- Tells a travelling carriage that it stands in its parking place.
- The carriage carries an inductive sensor, 18 mm in diameter, with a range of 8 mm on steel.
- The sensor runs along the flat side of a steel beam. Its face is set 11 mm from the beam and points at it.
- The edges of the carriage's side plates run along the same side of the beam, 8 mm from it, and must pass freely too.
- The signal must come on only at the parking place, and must tolerate a few millimetres of stopping error.
- Nothing may touch the sensor as it passes.
- No load. Dust and paint on all surfaces.
- 30 a year.

The beam is steel too, so the sensor must be kept from seeing it. At 11 mm the beam is outside the 8 mm range. A raised patch 6 mm thick brings steel to 5 mm, well inside the range, and still leaves 5 mm of air as the sensor passes. The carriage's side plate comes closer: it clears the patch by 2 mm. So the patch can't be made thicker, and its weld must not stand above its face.

The patch is 40 mm along the travel and 30 mm across. The 18 mm sensor is then fully covered with 11 mm to spare each way along the travel, for the stopping error, and with 6 mm across.

It is a laser-cut piece of S235 with 3 mm corners and no holes, welded to the beam. Screws would need tapped holes in the beam and put heads in front of the sensor. The position is fixed for good, and fine setting is left to the controller.

CAD program (build123d, mm):

```python
"""Park flag."""

from build123d import *

STRAP_T = 6


def box(x0, x1, y0, y1):
    return [(x0, y0), (x1, y0), (x1, y1), (x0, y1)]


def shape(outline, corner=0, holes=(), windows=(), window_corner=5):
    """A sketch: an outline with rounded corners, less round holes (d, places) and windows."""
    with BuildSketch() as sketch:
        Polygon(*outline, align=None)
        if corner:
            fillet(sketch.vertices(), corner)
        for d, places in holes:
            with Locations(*places):
                Circle(d / 2, mode=Mode.SUBTRACT)
        for window in windows:
            add(shape(window, window_corner), mode=Mode.SUBTRACT)
    face = sketch.sketch.face()
    return face if face.normal_at().Z > 0 else -face


def plate(thickness, *outline, **features):
    with BuildPart() as part:
        extrude(shape(*outline, **features), thickness)
    return part.part


result = plate(STRAP_T, box(-20, 20, -15, 15), 3)
```
